A cable chain feeds the moving bridge of a slide stainer. Its fixed end lies on a chassis flange; this part carries the moving end above it and travels 693 mm sideways with the bridge.

Measure from the beam's top and the chain's centre line. The chain's end link sits 93 mm up, is 22 mm wide, has two M3 holes 12 mm apart across the chain, and reaches 21 mm left and 5 mm right of them. The flange is 41 to 43 mm up, from 15 mm behind the centre line to an upright web 17.5 mm in front. The chain's lower run on it reaches 53 mm. The beam has two M4 threads 35 mm behind the centre line, 13 mm left and 3 mm right of the link's holes.

A snagged chain is pulled sideways with 29 N at most. Solvent vapour is about; 400 a year.

The flange is in the way of a straight post, so this one goes up behind it and reaches over. In side view it is a Z: a 22 mm foot on the beam, an upright, and an arm forward at 93 mm. The upright passes 6 mm behind the flange, and the arm stops 4.5 mm short of the web.

The sheet is 32 mm wide, and that width lies along the travel, where a snag pulls. The chain's middle is 98 mm above the beam, so 29 × 98 = 2,840 N·mm comes down the upright. The foot, which it twists, is the weak place: at most 3 × 2,840 / (32 × 2²) = 67 MPa. The width also supports the whole end link. The arm ends level with the link on the left, so the chain is free from there on.

2 mm stainless 304, laser cut and bent, needs no coat in the vapour. Pressed-in M3 nuts in the arm take the link's screws.

CAD program (OpenSCAD, mm):

```openscad
// Chain post. Reaches over the chassis flange to the moving end of the bridge's cable chain.
// The origin is the machine's datum, with x to the front, y to the right and z up: the beam's top
// is at z = 319, the chain's centre line at x = 143 and the end link's holes at y = 235.

$fn = 96;

CHASSIS_T = 2;
BEAM_Z = [304, 319];
CHAIN_R = 25;
CHAIN_HOLES = [[-6, 0], [6, 0]];
X_ANCHOR = [143, 600, 362];
POST_Y = 230;
POST_HOLES = [[0, -8], [0, 8]];
CLEARANCE = 4.5;    // M4
CLINCH_HOLE = 4.2;  // M3
WIDE = 32;
eps = 0.1;

chain_end = [X_ANCHOR[0], POST_Y + 5, X_ANCHOR[2] + 2 * CHAIN_R];
x = chain_end[0];
z = chain_end[2] - CHASSIS_T;

inner_r = CHASSIS_T;
outer_r = inner_r + CHASSIS_T;
foot_bend = [x - 21 - outer_r, BEAM_Z[1] + outer_r];
head_bend = [x - 21 + inner_r, z - inner_r];

function arc(centre, r, start, end, steps = $fn / 4) =
    [for (k = [0:steps])
        let (a = start + (end - start) * k / steps)
        centre + r * [cos(a), sin(a)]];

// The folded sheet's section, in x and z
module section() {
    polygon(concat(
        [[x - 43, BEAM_Z[1]]],
        arc(foot_bend, outer_r, -90, 0),
        arc(head_bend, inner_r, 180, 90),
        [[x + 13, z], [x + 13, z + CHASSIS_T]],
        arc(head_bend, outer_r, 90, 180),
        arc(foot_bend, inner_r, 0, -90),
        [[x - 43, BEAM_Z[1] + CHASSIS_T]]
    ));
}

// Holes through a level sheet whose underside is at the origin
module sheet_holes(spots, d) {
    for (spot = spots)
        translate([spot[0], spot[1], -eps])
            cylinder(d = d, h = CHASSIS_T + 2 * eps);
}

difference() {
    translate([0, POST_Y, 0])
        rotate([90, 0, 0])
            linear_extrude(height = WIDE, center = true)
                section();

    translate([108, POST_Y, BEAM_Z[1]])
        sheet_holes(POST_HOLES, CLEARANCE);

    translate([x, chain_end[1], z])
        sheet_holes(CHAIN_HOLES, CLINCH_HOLE);
}
```
